A link swings on this pin at the side of a crawler's camera carrier. Measure from the carrier's outer face, outward positive.

The carrier offers an aluminium horn there, 14 high and 11.9 thick, which you may bore and tap from outside. The link brings a bronze bush of 8 mm bore, which stands from 0.1 to 14.1; it must turn freely, keep a little end play and come off for service.

The worst load comes when the crawler's whole weight bears on the tip of its camera head: 750 N across the pin, at the middle of the bush. Otherwise it swings slowly through 53 degrees. Sewage and wash water reach it. Quantity: 240 a year.

Bending decides the shape. The load acts 7.1 mm from the carrier, so the moment is 750 x 7.1 = 5,300 N mm. On an 8 mm journal that is 107 MPa. On the 4 mm neck of an M5 thread it would be about 850 MPa, so no thread may stand where the bending is.

I let the journal run 5 mm into a close bore in the horn, with the M5 thread behind it. The seat takes the bending and the thread only holds the stud in.

The journal is 7.97 mm, ground, for a free fit in the bush. It ends 14.2 mm outboard. A nut tightens on that shoulder and leaves the bush 0.1 mm of play at each end. The outer M5 thread has room for a flange nut and a dome nut.

Cold-drawn 316 bar stands the sewage; both ends are turned and threaded.

The part in build123d (millimetres):

```python
"""Pivot stud. z points outward from the crawler's middle plane; the carrier's outer face lies at z = 56.9 (HORN_X)."""

import math
from functools import cache
from build123d import *

UPPER_X = 59
FLANGE = 2
BUSH_END, PLAY, PILOT = 71, 0.1, 5  # the pivots sit so deep in close seats, which keeps bending off their threads
PIVOT_D = 7.97
HORN_X = UPPER_X - FLANGE - PLAY


def chamfered(profile):
    """Corners (r, z, c) become two points, c along each edge."""
    points = []
    for k, (r, z, *c) in enumerate(profile):
        if not c:
            points.append((r, z))
            continue
        for other in (profile[k - 1], profile[(k + 1) % len(profile)]):
            run = math.dist((r, z), other[:2])
            points.append((r + (other[0] - r) * c[0] / run, z + (other[1] - z) * c[0] / run))
    return points


def turned(profile, places=(Location(),), mode=Mode.ADD):
    """Revolves an (r, z) profile about the z of each place, into the part that is being built."""
    solid = Solid.revolve(Face(Wire.make_polygon([(r, 0, z) for r, z in chamfered(profile)])), 360, Axis.Z)
    add([solid.moved(p) for p in places], mode=mode)


NUT_X = BUSH_END + PLAY
OUTER_END = [(PIVOT_D / 2, NUT_X, 0.2), (2, NUT_X), (2, NUT_X + 1.3), (2.5, NUT_X + 1.3), (2.5, NUT_X + 9.5, 0.5), (0, NUT_X + 9.5)]  # M5
STUD_SEAT, STUD_THREAD = HORN_X - PILOT, 6.8
PIVOT_STUD = [(0, STUD_SEAT - STUD_THREAD), (2.5, STUD_SEAT - STUD_THREAD, 0.5), (2.5, STUD_SEAT - 1.3), (2, STUD_SEAT - 1.3), (2, STUD_SEAT), (PIVOT_D / 2, STUD_SEAT), *OUTER_END]


def round_piece(profile):
    with BuildPart() as piece:
        turned(profile)
    return piece.part


@cache
def make_pivot_stud():
    return round_piece(PIVOT_STUD)


result = make_pivot_stud()
```
